Two signal harnesses, 9 and 7.3 mm thick, leave the wet head of a rinsing machine through a hole in its floor. If a water joint bursts above, up to 20 l/min spills on that floor, and none of it may run through this hole to the electronics below. Design the barrier.

The floor is level polypropylene, 25 thick. The cable hole is 40 wide and 60 deep from front to rear, with corners of radius 15. Measured from its centre, a large drain opening begins 32 to the left; its near edge is 400 long and runs forward from 25 in front. Sumps, 5 deep, begin 34 to the left, 60 in front and 42 behind. Over the front sump both harnesses dip to floor level, where water that runs along them drips off. From there they rise, cross 28 above the floor, then turn down into the hole. No water joint stands over it.

The barrier carries no load beyond the harnesses' weight. It meets deionised water at room temperature. Quantity: 150 a year.

How high must it be? A spill of 20 l/min, or 0.000333 m³/s, that runs off over the 400 mm edge alone stands (0.000333 / (1.7 x 0.4))^(2/3) = 0.006 m deep. A ring routed from 12.7 mm sheet is twice as high, and stays well under the harnesses at 28.

It is polypropylene like the floor, so a hot-gas weld all round makes the joint watertight; a screwed ring would need a gasket.

The inside repeats the hole, 40 x 60 with corners of 15. The harnesses then meet no ledge on their way down, and the hole keeps its full size.

The wall is 6 mm thick. With outer corners of 21 it is equally thick all round, and the ring measures 52 x 72. For the weld, 8 mm of floor remain to the left and 6 mm behind before the sumps begin.

The model, in build123d:

```python
"""Cable kerb. Welded round the signal cables' way, on the wet side of the head.

z = 0 on the floor; x runs to the right and y to the rear, and the hole's centre lies at x = 142, y = 555.
"""

from build123d import *

CUT = Mode.SUBTRACT
SHEET = 12.7
SIGNAL_WAY = ((122, 162), (525, 585))
WAY_ROUND, KERB_WALL = 15, 6


def outline(corners, plane=Plane.XY):
    """A sketch through corners (x, y), (x, y, radius) or (x, y, -chamfer)."""
    with BuildSketch(plane) as sketch:
        Polygon(*[c[:2] for c in corners], align=None)
        for x, y, size in (c for c in corners if len(c) == 3):
            corner = sketch.vertices().sort_by_distance((x, y, 0))[0]
            if size > 0:
                fillet(corner, size)
            else:
                chamfer(corner, -size)
    return sketch.sketch


def oblong(xs, ys, radius=None):
    return [(x, y, radius) if radius else (x, y) for x, y in ((xs[0], ys[0]), (xs[1], ys[0]), (xs[1], ys[1]), (xs[0], ys[1]))]


def prism(corners, ends, plane=Plane.XY, mode=Mode.ADD):
    extrude(outline(corners, plane.offset(ends[0])), amount=ends[1] - ends[0], dir=plane.z_dir, mode=mode)


def block(xs, ys, zs, radius=None, mode=Mode.ADD):
    prism(oblong(xs, ys, radius), zs, mode=mode)


with BuildPart() as part:
    block(*((low - KERB_WALL, high + KERB_WALL) for low, high in SIGNAL_WAY), (0, SHEET), WAY_ROUND + KERB_WALL)
    block(*SIGNAL_WAY, (0, SHEET), WAY_ROUND, CUT)

result = part.part
```
